A floor robot has two push keys in its top. This part frames them and holds them in place. Heights are from the floor of a pocket in the robot's deck.

- The pocket is a slot with round ends, 55.4 by 29.4 mm and 1.1 mm deep. The opening below it is 48 by 22 mm.
- A cover panel 2.7 mm thick lies on the deck, with a round-ended opening of 50.3 by 24.3 mm over the pocket's middle.
- The keys are 16.3 mm across, 26 mm apart along the slot, with their tops at 4.0 mm.
- A bar 3 mm wide, 1.1 mm thick and 29 mm long joins them. It lies across the pocket's middle and must not lift when a key is pressed.
- Thin arms run from the bar to the keys, which tilt 2.5° when pressed, 0.5 mm down at their middles.
- No screws may show.
- 50,000 a year.

The panel can do the fastening. A flange of 55 by 29 mm and 1.1 mm thick fills the pocket, and the panel traps it there. The body above it, 50 by 24 mm, passes through the panel's opening with 0.15 mm all round and stands 0.2 mm proud.

The part is moulded in polycarbonate, which suits thin sections that fingers press on. It is cored from below to a 1.2 mm top and 1.8 mm walls, which leaves room for the keys' arms.

Two 17 mm holes clear the keys by 0.35 mm all round. A notch 3.2 mm wide crosses the flange at its middle. The bar lies in it, and the side walls bridge the notch at each end, so they hold the bar down. All features open up or down, so the mould needs no slides.

CAD program (CadQuery, mm):

```python
"""Key insert, drawn where it sits in the robot: the pocket's floor is at z = 76.2, and its middle at x = 132, y = 0."""

import cadquery as cq

WALL = 2.5
TOP = 80
ROOF = TOP - WALL - 0.2  # top of the shell's deck, under the panel
KEY_X, KEY_Y, KEY_D, INSERT_W = 132, 13, 17, 24
KEY_SEAT, KEY_BAR = ROOF - 1.1, 1.5


def plane_at(z):
    return cq.Workplane("XY", origin=(KEY_X, 0, z))


def key_plan(z, grow=0):
    return plane_at(z).slot2D(2 * KEY_Y + INSERT_W + 2 * grow, INSERT_W + 2 * grow, 90)


bar = plane_at(KEY_SEAT).box(100, 2 * (KEY_BAR + 0.1), ROOF - KEY_SEAT, centered=(True, True, False))
keys = plane_at(ROOF).pushPoints([(0, KEY_Y), (0, -KEY_Y)]).circle(KEY_D / 2).extrude(TOP + 1 - ROOF)

result = (
    key_plan(KEY_SEAT, 2.5)
    .extrude(ROOF - KEY_SEAT)
    .union(key_plan(ROOF).extrude(TOP + 0.2 - ROOF))
    .cut(key_plan(KEY_SEAT, -1.8).extrude(TOP - 1 - KEY_SEAT))
    .cut(bar)
    .cut(keys)
)
```
